- One half of the housing of an infrared obstacle sensor on a toy robot.
- Datum: middle of its rear end; x forward, y to the jack's side, joint with the cover at z = 0. This half lies below.
- Behind: a rod's keyed seat at x = 0 (6.6 mm over eight points, 5.1 mm bore, barbs 4.4 mm apart at 2.85 mm depth).
- Cover: 28 × 20 mm outline, holes of 1.7 mm at x = 3.1, y = ±6.9; a notch in its rear wall, 8.8 mm wide at the joint, 7.2 mm at its top and 4.2 mm high; a boss for a 2.2 × 9.5 mm tapping screw at x = 14, y = -5.6.
- Board: 16.4 × 12.6 × 1 mm, upright across x = 21.6 to 22.6.
- Emitter and receiver: 3 mm, looking forward at y = ±3.9, z = 0. No light may pass straight between them.
- Jack: 12 mm high, centred at x = 12, grooved for a 1.5 mm wall with 11.6 mm between groove floors.
- Children plug cables in and tilt it by hand.
- 40,000 a year.

Board, lamps and jack are all centred on the joint, so they drop into this half and the cover shuts them in. It is an ABS shell 8 mm deep with 1.5 mm walls, moulded without slides.

The peg must stay whole to carry the sensor, so all of it belongs to this half, though it lies on the joint. A tongue above it backs it up and fills a notch in the cover.

Pairs of ribs leave 1.1 mm for the 1 mm board. The jack's opening runs out to the rim and slips into the jack's grooves, which take the push of a plug. A 1.4 mm wall in front of the board parts emitter from receiver, and two hoods stand out 2 mm round their windows. The wall ends 0.1 mm short of the board, and 0.17 mm at the joint, so that the board drops in freely. Alone it would let light pass straight from lamp to lamp through that slit, so the board's designer is asked for a black heat-shrink sleeve on the emitter, 3.5 mm long, pushed down on the board before it is shrunk. The emitter must get it before this is made; the model still lacks it. The slit sees little more than the lamp's first millimetre, which the sleeve covers. The wall leaves 1.3 mm beside the lamp's 3.8 mm foot, enough for the sleeve, which ends 0.4 mm behind the front wall.

Two 1.6 mm pins place the cover. The screw's head seats 3.6 mm from the joint, well below the surface, and leaves 5.9 mm of screw for the cover.

CAD program (FreeCAD, mm):

```python
"""Sensor base. It is drawn with its back up, and mirrored below the joint before its peg is added."""

import math
import FreeCAD as App
import Part
from FreeCAD import Vector

PLAY = 0.05  # between neighbours on the grid
DRAFT = 0.6
STAR_TIP = 3.3
STAR_ROOT = 2.8
LAND_CUT = 0.4
KEY_PLAY, KEY_LONG = 0.05, 2.0
PEG_LONG, NECK_D, HEAD_D, HEAD_AT, NOSE_LONG, NOSE_D = 6.1, 4.0, 5.0, 2.95, 0.6, 4.2
RAMP = 50  # degrees from the axis, of the head's back and of the barbs: a straight pull of 6 to 10 N opens a hole, and 11 to 18 N a socket
X, Z = Vector(1, 0, 0), Vector(0, 0, 1)


def prism(points, way):
    return Part.Face(Part.makePolygon(points + points[:1])).extrude(way)


def bar(x, outline, long):
    """An outline in y and z, drawn out along +x."""
    return prism([Vector(x, y, z) for y, z in outline], Vector(long, 0, 0))


def drafted_block(x, long, wide, high, radius):
    """A block with round corners, centred on x, with a draft of 1 degree."""
    less = high * math.tan(math.radians(1))
    a, b = long / 2 - radius, wide / 2 - radius
    middle = bar(x - a, [(-wide / 2, 0), (wide / 2, 0), (wide / 2 - less, high), (less - wide / 2, high)], 2 * a)
    ends = prism([Vector(x - long / 2, -b, 0), Vector(x + long / 2, -b, 0), Vector(x + long / 2 - less, -b, high), Vector(x - long / 2 + less, -b, high)], Vector(0, 2 * b, 0))
    corner = Part.makeCone(radius, radius - less, high, Vector(0, 0, 0), Z, 90)
    corners = [corner.rotated(Vector(0, 0, 0), Z, turn).translated(Vector(x + s * a, t * b, 0))
               for turn, s, t in ((0, 1, 1), (90, -1, 1), (180, -1, -1), (270, 1, -1))]
    return middle.fuse([ends] + corners).removeSplitter()


def polar(radius, angle):
    return radius * math.cos(math.radians(angle)), radius * math.sin(math.radians(angle))


def star_points(play=0.0):
    return [polar((STAR_ROOT - LAND_CUT if k % 2 else STAR_TIP) - play, k * 22.5) for k in range(16)]


def star(x, long, play=0.0):
    """Eight points on a circle. The round lands between them bear a pivot."""
    points = bar(x, star_points(play), long)
    return points.fuse(Part.makeCylinder(STAR_ROOT - play, long, Vector(x, 0, 0), X)).removeSplitter()


def oblong(x0, x1, half):
    return [(x0, -half), (x1, -half), (x1, half), (x0, half)]


def behind_head(radius):
    return HEAD_AT + (radius - NECK_D / 2) / math.tan(math.radians(RAMP))


def peg():
    """Along +x from a grid face: key, neck, head."""
    head = [(KEY_LONG + 0.6, NECK_D / 2), (HEAD_AT, NECK_D / 2), (behind_head(HEAD_D / 2), HEAD_D / 2), (PEG_LONG - NOSE_LONG, HEAD_D / 2), (PEG_LONG, NOSE_D / 2), (PEG_LONG, 0)]
    root = [(KEY_LONG, 0), (KEY_LONG, HEAD_D / 2)]
    points = [Vector(x, y, 0) for x, y in (root + head)[::-1]]
    turned = Part.Face(Part.makePolygon(points + points[:1])).revolve(Vector(0, 0, 0), X, 360)
    return turned.fuse(star(-0.5, KEY_LONG + 0.5, KEY_PLAY)).removeSplitter()


JACK_WIDE = 12
JACK_HIGH = 13
SCREW_D, WELL_D = 2.2, 4.7  # tapping screws ST2.2
MODULE_LONG, MODULE_HALF, MODULE_SIDE, MODULE_WALL = 28, 10, 8, 1.5
MODULE_JACK, MODULE_PINS = 12, [(3.1, -6.9), (3.1, 6.9)]
MODULE_SCREW, MODULE_WELL = (14, -5.6), 3.6  # the screw that draws them together, and the floor of its well
CARD_AT = 21.6
CARD_THICK = 1.0
NOSE = 2
BEAM_AT, HOOD_WIDE, HOOD_HIGH = 3.9, 10.6, 5.8


def notch(wide, deep, past=0.5):
    """A drafted opening that runs into a rim: wide at the rim."""
    less = deep * math.tan(math.radians(1))
    return [(-wide / 2, -past), (wide / 2, -past), (wide / 2 - less, deep), (less - wide / 2, deep)]


def wave(radius, z, high):
    """An arc about (15, 0), 1 wide, between the rays from (14, 0) to (24, -9) and (24, 9)."""
    ends = []
    for r in (radius, radius - 1):
        t = (10 + math.sqrt(181 * r ** 2 - 81)) / 181  # where the rays cross the circle
        ends.append((14 + 10 * t, 9 * t))
    (x0, y0), (x1, y1) = ends
    a, b = Vector(x0, -y0, z), Vector(x0, y0, z)
    c, d = Vector(x1, y1, z), Vector(x1, -y1, z)
    outline = Part.Wire([
        Part.Arc(a, Vector(15 + radius, 0, z), b).toShape(),
        Part.LineSegment(b, c).toShape(),
        Part.Arc(c, Vector(14 + radius, 0, z), d).toShape(),
        Part.LineSegment(d, a).toShape(),
    ])
    return Part.Face(outline).extrude(Vector(0, 0, high))


inner = MODULE_SIDE - MODULE_WALL
tongue = [(-4.4, -0.01), (4.4, -0.01), (3.6, 4.2), (-3.6, 4.2)]

shell = drafted_block(MODULE_LONG / 2 + PLAY / 2, MODULE_LONG, 2 * MODULE_HALF, MODULE_SIDE, 2.6)
shell = shell.makeFillet(1.2, [e for e in shell.Edges if e.CenterOfMass.z > MODULE_SIDE - 0.01])
hoods = [bar(MODULE_LONG - 0.5, [(y + a, b) for a, b in notch(HOOD_HIGH, HOOD_WIDE / 2, 0)], NOSE + 0.5)
         for y in (BEAM_AT, -BEAM_AT)]
shell = shell.fuse(hoods).removeSplitter()
shell = shell.cut(drafted_block(MODULE_LONG / 2, MODULE_LONG - 2 * MODULE_WALL, 2 * (MODULE_HALF - MODULE_WALL), inner, 1.1))

# ribs that hold the board's corners
ribs = []
for s in (1, -1):
    for t in (1, -1):
        x = CARD_AT + CARD_THICK / 2 + s * (CARD_THICK / 2 + 0.65)
        y = t * (MODULE_HALF - 1.9)
        ribs.append(Part.makeBox(1.2, 2.2, 2.9, Vector(x - 0.6, y - 1.1, inner + 0.1 - 2.9)))
shell = shell.fuse(ribs).removeSplitter()

pins = []
for x, y in MODULE_PINS:
    pins.append(Part.makeCone(1.8, 1.95, inner + 0.2, Vector(x, y, 0)))
    pins.append(Part.makeCylinder(0.8, 4, Vector(x, y, -2)))
shell = shell.fuse(pins).removeSplitter()

x, y = MODULE_SCREW
shell = shell.fuse(Part.makeCone(WELL_D / 2 + 1.1, WELL_D / 2 + 1.25, inner + 0.2, Vector(x, y, 0))).removeSplitter()
shell = shell.cut(Part.makeCylinder(SCREW_D / 2 + 0.1, MODULE_SIDE, Vector(x, y, 0)))
shell = shell.cut(Part.makeCone(WELL_D / 2 - 0.05, WELL_D / 2 + 0.05, MODULE_SIDE - MODULE_WELL, Vector(x, y, MODULE_WELL)))

jack = [Vector(MODULE_JACK + a, MODULE_HALF + 1, b) for a, b in notch(JACK_HIGH - 1.1, JACK_WIDE / 2 + 0.05)]
shell = shell.cut(prism(jack, Vector(0, -MODULE_WALL - 1.3, 0)))

for y in (BEAM_AT, -BEAM_AT):
    beam = [(y + a, b) for a, b in notch(HOOD_HIGH - 2.1, HOOD_WIDE / 2 - 1)]
    shell = shell.cut(bar(MODULE_LONG - MODULE_WALL - 0.3, beam, 6))

# light barrier between emitter and receiver; a sleeve on the emitter must cover the slit at the board
less = (inner + 0.1) * math.tan(math.radians(DRAFT))
sections = []
for z, d in ((0, less), (inner + 0.1, 0)):
    points = [Vector(a, b, z) for a, b in oblong(CARD_AT + CARD_THICK + 0.1 + d, MODULE_LONG - 1 - d, 0.7 - d)]
    sections.append(Part.makePolygon(points + points[:1]))
shell = shell.fuse(Part.makeLoft(sections, True, True)).removeSplitter()

# raised waves
raised = [wave(r, MODULE_SIDE - 0.1, 0.4) for r in (8.4, 5.6, 2.8)]
# name plate
plate = Part.makeBox(6.2, 14.6, 0.4, Vector(6.6 - 3.1, -7.3, MODULE_SIDE - 0.1))
raised.append(plate.makeFillet(1, [e for e in plate.Edges if e.BoundBox.ZLength > 0.1]))
shell = shell.fuse(raised).removeSplitter()

shell = shell.fuse(bar(PLAY / 2 + 0.05, [(y * 0.98, 0.5 if z < 0 else 0.1 - z) for y, z in tongue], MODULE_WALL - 0.1)).removeSplitter()
shell = shell.mirror(Vector(0, 0, 0), Z)
shell = shell.fuse(peg().rotated(Vector(0, 0, 0), Z, 180)).removeSplitter()

result = shell
Part.show(result)
```
